Turned by a key lock, this piece blocks or frees the sliding latch plate of a server cover.

- Lock tail: 4.5 mm square with 0.8 mm corner radii, 1.8 mm long. An M3 screw with an 8 mm toothed washer clamps the piece to it. The lock turns 90 degrees between its own stops.
- Latch plate: 3 mm thick, with a straight edge 12.4 mm from the lock's axis at rest. Locked, it may move 1 mm at most. Unlocked, it must be free to come 6.8 mm nearer, and stop there against this piece.
- Someone may force the plate toward the axis with 100 N while it is locked. That must not turn the lock, even if it stands a few degrees off.
- The piece seats on the tail's shoulder. The latch plate reaches from 0.4 mm in front of this shoulder to 2.6 mm behind it. From the shoulder it is 2.9 mm to a rear cover, of which the washer takes 0.6; the screw's head has a hole in the cover.
- Dry indoor air; 20,000 a year.

The forced plate settles the shape. The nose is an arc of 12 mm radius about the lock's axis, so the plate's edge always pushes straight at the axis and gives no torque. The arc still faces the plate when the lock stands some 20 degrees off. It leaves 0.4 mm of play.

Turned a quarter, the nose points along the plate's edge, and the 5.6 mm hub is all that is in the way: 12.4 - 5.6 = 6.8 mm of travel, with the hub as the stop. The nose is as wide as the hub, 11.2 mm, so its flank doesn't stand out further.

The piece is stamped from 2 mm mild steel, tumbled and zinc plated. At 2 mm it is 0.2 mm thicker than the tail is long, so the screw clamps the cam and not the tail. The square hole is 4.75 mm with rounded corners. Between its rounded corners the tail bears on a flat of 4.5 - 2 × 0.8 = 2.9 mm, where 100 N gives 100 / (2.9 × 1.8) = 19 MPa.

The model, in FreeCAD:

```python
"""Cam. The nose is an arc about the lock's axis, so the slider can't turn it."""

import math

import FreeCAD as App
import Part
from FreeCAD import Vector

TAIL = 4.5
TAIL_R = 0.8
TAIL_FIT = 0.25
CAM_T = 2
CAM_HUB = 5.6
CAM_REACH = 12

nose_x = math.sqrt(CAM_REACH**2 - CAM_HUB**2)


def upright_edges(shape):
    return [e for e in shape.Edges if e.BoundBox.ZLength > CAM_T / 2]


tail_side = TAIL + TAIL_FIT
tail_hole = Part.makeBox(
    tail_side, tail_side, CAM_T, Vector(-tail_side / 2, -tail_side / 2, 0)
)
tail_hole = tail_hole.makeFillet(TAIL_R, upright_edges(tail_hole))

hub_start = Vector(0, CAM_HUB, 0)
hub_end = Vector(0, -CAM_HUB, 0)
nose_start = Vector(nose_x, -CAM_HUB, 0)
nose_end = Vector(nose_x, CAM_HUB, 0)

outline = Part.Wire(
    [
        Part.LineSegment(hub_end, nose_start).toShape(),
        Part.Arc(nose_start, Vector(CAM_REACH, 0, 0), nose_end).toShape(),
        Part.LineSegment(nose_end, hub_start).toShape(),
        Part.Arc(hub_start, Vector(-CAM_HUB, 0, 0), hub_end).toShape(),
    ]
)

cam = Part.Face(outline).extrude(Vector(0, 0, CAM_T))
nose_corners = [e for e in upright_edges(cam) if e.Vertexes[0].X > nose_x / 2]
cam = cam.makeFillet(CAM_T, nose_corners)
cam = cam.cut(tail_hole)

result = cam
Part.show(result)
```
